A desk lamp's light slides and swings on an upright, and this is the upright. Take the floor of the baluster's socket as datum. The socket above it is 10.0 mm in bore and 36 mm deep; below it come 21.5 mm of M8 thread in the baluster, 18 mm of clamped base, and 10.4 mm of washers and nut. A sleeve 43 mm long with a 10.0 mm bore needs 350 mm of travel above the baluster, up to a finial tapped M6 × 1, 12 mm deep. The sleeve is clamped anywhere by a screw. Its head weighs on the upright with 0.57 N m, and a rough push can add 9.1 N m. It is on show, on a brass lamp, and 1,200 are made a year.

The travel plus the sleeve makes 393 mm free, and 36 mm more sits in the socket: 429 mm between shoulders. It is solid C360 brass bar, ground to 9.9 mm, so the sleeve has 0.1 mm of play.

At 9.1 + 0.57 = 9.7 N m the stress is 9700 / 95 = 102 MPa. Under the head's own weight the pivot, 371 mm up, leans 570 × 371² / (2 × 97,000 × 471) = 0.9 mm.

The M8 foot is 53 mm long, enough to pass baluster, base and nut with 3 mm to spare. Its thread relief is only 6.4 mm thick, so the rod goes the full depth of the socket, which takes most of the bending. The top has 10 mm of M6, short of the finial's 12 mm, so the finial seats on the shoulder. Both threads end in a relief, and the 0.3 mm chamfers help the sleeve on.

The part in CadQuery (millimetres):

```python
"""Rod."""

import cadquery as cq

SOCKET_DEPTH = 36  # the rod's seat in the baluster
BORE = 10  # reamed, in sleeve and baluster
ROD_D, ROD_CHAMFER = BORE - 0.1, 0.3
ROD_FREE = 393  # between baluster and finial
ROD_L = SOCKET_DEPTH + ROD_FREE
FOOT_M, FOOT_P, FOOT_L = 8, 1.25, 53  # lower thread
TOP_M, TOP_P, TOP_L = 6, 1, 10  # upper thread
RELIEF_W, THREAD_DEPTH = 1.5, 0.65  # thread reliefs: floor width, and depth in pitches


def threaded_end(d, pitch, length):
    """A threaded end from its tip at z = 0 to its shoulder, with chamfer and relief."""
    r, root = d / 2, d / 2 - round(THREAD_DEPTH * pitch, 2)
    return [(root, 0), (r, r - root), (r, length - RELIEF_W - (r - root)), (root, length - RELIEF_W), (root, length)]


ROD_FOOT = [(r, z - FOOT_L) for r, z in threaded_end(FOOT_M, FOOT_P, FOOT_L)]
ROD_TOP = [(r, ROD_L + TOP_L - z) for r, z in threaded_end(TOP_M, TOP_P, TOP_L)[::-1]]

rod = (
    cq.Workplane("XZ")
    .polyline(
        [
            (0, -FOOT_L),
            *ROD_FOOT,
            (ROD_D / 2 - ROD_CHAMFER, 0),
            (ROD_D / 2, ROD_CHAMFER),
            (ROD_D / 2, ROD_L - ROD_CHAMFER),
            (ROD_D / 2 - ROD_CHAMFER, ROD_L),
            *ROD_TOP,
            (0, ROD_L + TOP_L),
        ]
    )
    .close()
    .revolve(360, (0, 0), (0, 1))
)

result = rod
```
